A water turbine in a pool cleaner is closed on one side by this part, which also carries one of the rotor's bearings. Distances run along the axis from the rotor's middle. The casing is a drum with a 95 mm bore; its sealing rim is at 20.4 mm. Six screw bosses end at 22 mm, on a 56 mm radius at 10, 105, 150, 185, 275 and 318 degrees, clockwise as one looks at the lid from outside, for 2.9 mm screws. A flat rubber ring, 94.8 to 101.8 mm across and 2 mm thick, lies on the rim. The rotor's end disc is 90 mm across and reaches 21 mm. The bearing, 21 mm across with a soft outer ring, occupies 22 to 27 mm, and the journal ends 1.5 mm further out. It carries up to 20 N, and the rotor needs a little end play. Suction inside reaches 12 kPa. We need 20,000 a year.

Suction helps here: 12 kPa on a 95 mm bore press the lid on with 85 N. The screws only have to squeeze the rubber ring, and the plate has to stay flat.

I mould it in ABS as a 2.5 mm plate with six ribs, 7 mm high and level with the end of the bearing's boss. They run from the boss toward the screws, and into a round rib of the same height, 1.8 mm thick, over the seal at a radius of 49 mm. The plate stops on the casing's bosses at 22 mm, which leaves 1.6 mm for the 2 mm ring: a squeeze of 20 % at the screws, however hard they are driven.

With ribs only 3 mm high and no round rib, the plate would be too weak to stay flat: at 12 kPa its middle could bow in by some 0.6 mm, which uses up the rotor's 0.3 mm of end play. Halfway out, a 7 mm rib with its 31 mm of plate has a second moment of area of about 320 mm4, against 83 for a 3 mm one. That is nearly four times as stiff, and leaves a bow of some 0.15 mm.

Between screws up to 83 mm apart the rubber ring could also lift a plain rim and lose most of its squeeze. The round rib makes the rim some ten times as stiff, but solid rubber, squeezed by 20 %, pushes with about 1 MPa and would still lift it too far. So I ask the ring's designer for closed-cell EPDM sponge in the same size. It pushes with about 0.05 MPa, which is four times the suction, and takes less than 0.1 mm off the 0.4 mm of squeeze.

A thin lip enters the bore with 0.2 mm to spare and centres the bearing. It stands 0.8 mm clear of the rotor's disc.

The bearing's seat is 21.2 mm across, so the soft ring slips in and can float along the axis. Its floor lies 0.3 mm behind the bearing for the end play. The boss is shut at its outer end, so no water is drawn in past the journal.

The part in CadQuery (millimetres):

```python
"""Casing lid. z = 0 is the rotor's middle, and the lid lies on the negative side: 22 mm from the middle is z = -22, and its outside faces -z."""

import math
import cadquery as cq


def polar(radius, angle):
    return radius * math.cos(math.radians(angle)), radius * math.sin(math.radians(angle))


WALL = 2.5
DRAFT = 1
SMALL = 2.9  # thread-forming screws, A4
CLEAR = 0.4
BOSS = 7
PLAY = 0.2
ROTOR_R = 45
CASE_R = 47
CASE_HALF = 22
CASE_SCREW_R = 56
CASE_SCREWS = (10, 105, 150, 185, 275, 318)
ROTOR_BEARING = (12, 21, 5)  # 6801; its inner ring is lightly pressed on the rotor, and its outer ring slips into its seat
END_PLAY = 0.3
SEAL_R, RIB_W = 49, 1.8  # radius of the round rib, over the rubber ring; thickness of all ribs at their root


def turned(*points):
    """A body of revolution about z through the points (radius, z)."""
    return cq.Workplane("XZ").polyline(points).close().revolve(360, (0, 0, 0), (0, 1, 0))


def narrowed(d, length, draft):
    """The radius that a round boss or hole, d across at its root or mouth, has after the length."""
    return d / 2 - length * math.tan(math.radians(draft))


BEARING_END = CASE_HALF + ROTOR_BEARING[2]
SEAT_D = ROTOR_BEARING[1] + 2 * WALL
CASE_HOLES = [polar(CASE_SCREW_R, a) for a in CASE_SCREWS]

face, end = -CASE_HALF - WALL, -BEARING_END - 2 - WALL  # the ribs stand on the plate's outside, and end level with the boss

lid = (
    cq.Workplane("XY", origin=(0, 0, face))
    .circle(CASE_SCREW_R - 2)
    .extrude(WALL)
    .pushPoints(CASE_HOLES)
    .circle(BOSS / 2 + 0.5)
    .extrude(WALL)
    .pushPoints(CASE_HOLES)
    .circle((SMALL + CLEAR) / 2)
    .cutBlind(WALL)
)

lid = lid.union(
    turned(
        (ROTOR_R + 0.8, -CASE_HALF),
        (CASE_R + 0.3, -CASE_HALF),
        (CASE_R + 0.25, -CASE_HALF + 3),
        (CASE_R - 0.1, -CASE_HALF + 3.6),
        (ROTOR_R + 0.9, -CASE_HALF + 3.6),
    )
)

boss_r, lead = narrowed(SEAT_D, face - end, DRAFT), 0.8
lid = lid.union(turned((0, face), (SEAT_D / 2, face), (boss_r, end + lead), (boss_r - lead, end), (0, end)))

rib_start = SEAT_D / 2 - 2
rib = (
    cq.Workplane(cq.Plane(origin=(0, 0, face), xDir=(1, 0, 0), normal=(0, 0, -1)))
    .center((rib_start + SEAL_R) / 2, 0)
    .rect(SEAL_R - rib_start, RIB_W)
    .extrude(face - end, taper=0.5)
)
for angle in CASE_SCREWS:
    lid = lid.union(rib.rotate((0, 0, 0), (0, 0, 1), angle))

# The round rib keeps the rim straight between the screws
lid = lid.union(
    turned(
        (SEAL_R - RIB_W / 2, face),
        (SEAL_R + RIB_W / 2, face),
        (SEAL_R + RIB_W / 2 - 0.06, end),
        (SEAL_R - RIB_W / 2 + 0.06, end),
    )
)

# The lid's seat is shut, and leaves the rotor its end play
seat_d, relief_d, lead = ROTOR_BEARING[1] + PLAY, ROTOR_BEARING[1] - 3, 0.4
floor, bottom = -BEARING_END - END_PLAY, -BEARING_END - 2
seat = turned(
    (0, -CASE_HALF),
    (seat_d / 2 + lead, -CASE_HALF),
    (seat_d / 2, -CASE_HALF - lead),
    (narrowed(seat_d, -CASE_HALF - floor, 0.55), floor),
    (relief_d / 2, floor),
    (narrowed(relief_d, floor - bottom, 3), bottom),
    (0, bottom),
)

result = lid.cut(seat)
```
